- Moving plate of a vertical axis; it carries a carving spindle.
- Datum: centreline, and the spindle clamp's lower screw row; heights upward.
- Back: two rails, 23 wide and 760 long, 140 apart, from 35 to 795 mm. M6 screws, 60 mm pitch, reach 7 mm in.
- Back, top: drive-nut bracket, M8 at ±28 mm, height 803; 8 mm pins at ±30, height 786.
- Front: clamp, M8 at ±41, heights 0 and 56; water manifold, M6 at ±50, height 346; cable guide, M5 at ±41, height 698.
- Two 12 mm ribs are welded to the front, at ±82 mm.
- Room: 194 mm between fixed ribs.
- Load: 300 N at the bit, square to the plate, 172 mm below the datum and up to 667 mm below the guides.
- 20 a year.

Flatness under the rails decides this part. It is laser-cut from S235 plate, gets its ribs, is stress-relieved, and only then ground to 19 mm, drilled and milled. The ribs are essential: the bare plate would bend about 1.4 mm under 300 N at 667 mm.

It measures 180 x 835 mm. The width leaves 7 mm to each fixed rib; the length ends 20 mm below the lowest screws and 12 mm above the highest.

Each rail lies in a seat 2 mm deep. The left one bears against the land between the seats. The right one has 1 mm of play there, finds its own line in the guide blocks and is tightened then; two hard shoulders would force the rails apart or together.

The rail threads are blind, 10 mm deep. Clamp and manifold are screwed from the back with sunk heads, the nut bracket from the front. Three 7 mm holes on the centreline hold the plate for milling and painting.

CAD program (FreeCAD, mm):

```python
"""Z slide. y runs upward from 535 mm above the clamp's lower screw row; z runs from the back, at 0, to the front. Left and right are as seen from the front.

The left rail bears against its shoulder. The right one has play, finds its line in the blocks, and is tightened then."""

import FreeCAD as App
import Part
from FreeCAD import Vector

Z = Vector(0, 0, 1)
PITCH = {5: 0.8, 6: 1}
CLEARANCE = {6: 6.6, 8: 9}
COUNTERBORE = {6: (11, 6.5), 8: (15, 9)}  # across, deep
LEAD_IN = 0.5
DOWEL_D = 8
RAIL_W = 23
RAIL_PITCH = 60
BLOCK_H = 40
PLINTH_Z = 130
PLINTH_H = 440
BAND, TOP_BEAM_H = 180, 150
BAND_Z = [PLINTH_Z + PLINTH_H + k * BAND for k in range(4)]  # lower panel, middle beam, upper panel, top beam
Y_SEAT_Z = BAND_Z[3] + TOP_BEAM_H
Y_SEAT_T = 10
Y_RAIL_Z = Y_SEAT_Z + Y_SEAT_T
SADDLE_Z = Y_RAIL_Z + BLOCK_H
SADDLE_T = 15
BEAM_FOOT_T = 12
BEAM = 200
BEAM_Z = SADDLE_Z + SADDLE_T + BEAM_FOOT_T + BEAM / 2
PLATE_T = 19
Z_RAIL_SPAN = 140
Z_BLOCK_Y = (-240, 0)
RAIL_REBATE = 2
SLIDE_W, SLIDE_Y = 180, (-555, 280)
Z_RAIL_L, Z_RAIL_Y = 760, sum(Z_BLOCK_Y) / 2  # centred on the blocks, whose wipers stay on the rails up to both stops
RAIL_SHOULDERS = ((RAIL_W - Z_RAIL_SPAN) / 2, (Z_RAIL_SPAN - RAIL_W) / 2 - 1)
NUT_Y = 240
CLAMP_H = 90
CLAMP_Z = 885
MANIFOLD = (208, 92, 36)
MANIFOLD_Z = 1230
CABLE_CLAMP = (130, 15, 20)
CABLE_CLAMP_Z = 1590


def row(count, pitch):
    return [(k - (count - 1) / 2) * pitch for k in range(count)]


def rail_row(length):
    return row(int(length - 20) // RAIL_PITCH + 1, RAIL_PITCH)


def block(x, y, z):
    """A box. Each size is (from, to)."""
    return Part.makeBox(x[1] - x[0], y[1] - y[0], z[1] - z[0], Vector(x[0], y[0], z[0]))


def rod(d, start, end, way, at):
    return [Part.makeCylinder(d / 2, end - start, Vector(*p) + way * start, way) for p in at]


def taper(d0, d1, start, end, way, at):
    return [Part.makeCone(d0 / 2, d1 / 2, end - start, Vector(*p) + way * start, way) for p in at]


def tapped(m, points, along, depth, blind=False):
    holes = rod(m, 0, depth, along, points)
    if blind:
        d = round(m - PITCH[m] + 0.01, 1)
        drill_depth = depth + 3 * PITCH[m]  # how deep the drill's full diameter goes
        holes += rod(d, depth, drill_depth, along, points)
        holes += taper(d, 0, drill_depth, drill_depth + 0.3 * d, along, points)
    return holes


def clear(m, points, along, depth):
    """Clearance holes with counterbores."""
    across, deep = COUNTERBORE[m]
    return rod(across, 0, deep, along, points) + rod(CLEARANCE[m], deep, depth, along, points)


def reamed(points, along, depth):
    return taper(DOWEL_D + 2 * LEAD_IN, DOWEL_D, 0, LEAD_IN, along, points) + rod(DOWEL_D, LEAD_IN, depth, along, points)


# (x, z) on the parts that are screwed to the slide
NUT_BRACKET_TAPS = [(x, 28) for x in row(2, 56)]
NUT_BRACKET_DOWELS = [(x, 11) for x in row(2, 60)]
CLAMP_FOOT_TAPS = [(x, CLAMP_H / 2 + z) for x in row(2, 82) for z in row(2, 56)]
MANIFOLD_FOOT_TAPS = [(x, MANIFOLD[2] / 2) for x in row(2, 100)]
CABLE_CLAMP_HOLES = [(x, CABLE_CLAMP[2] / 2) for x in row(2, 82)]

SLIDE_RAIL_TAPS = tapped(6, [(x, Z_RAIL_Y + y, RAIL_REBATE) for x in row(2, Z_RAIL_SPAN) for y in rail_row(Z_RAIL_L)], Z, 10, True)
SLIDE_NUT_HOLES = clear(8, [(x, NUT_Y + z, PLATE_T) for x, z in NUT_BRACKET_TAPS], -Z, PLATE_T)
SLIDE_NUT_DOWELS = reamed([(x, NUT_Y + z, PLATE_T) for x, z in NUT_BRACKET_DOWELS], -Z, PLATE_T)
SLIDE_CLAMP_HOLES = clear(8, [(x, CLAMP_Z + z - BEAM_Z, 0) for x, z in CLAMP_FOOT_TAPS], Z, PLATE_T)
SLIDE_MANIFOLD_HOLES = clear(6, [(x, MANIFOLD_Z + z - BEAM_Z, 0) for x, z in MANIFOLD_FOOT_TAPS], Z, PLATE_T)
SLIDE_CABLE_TAPS = tapped(5, [(x, CABLE_CLAMP_Z + z - BEAM_Z, 0) for x, z in CABLE_CLAMP_HOLES], Z, PLATE_T)
SLIDE_HANG_HOLES = rod(7, 0, PLATE_T, Z, [(0, y, 0) for y in (-420, -100, 220)])  # hold the plate on the mill and in the paint shop

plate = block((-SLIDE_W / 2, SLIDE_W / 2), SLIDE_Y, (RAIL_REBATE, PLATE_T))
shoulders = block(RAIL_SHOULDERS, SLIDE_Y, (0, RAIL_REBATE))
part = plate.fuse(shoulders).removeSplitter()
result = part.cut(SLIDE_RAIL_TAPS + SLIDE_NUT_HOLES + SLIDE_NUT_DOWELS + SLIDE_CLAMP_HOLES + SLIDE_MANIFOLD_HOLES + SLIDE_CABLE_TAPS + SLIDE_HANG_HOLES)
Part.show(result)
```
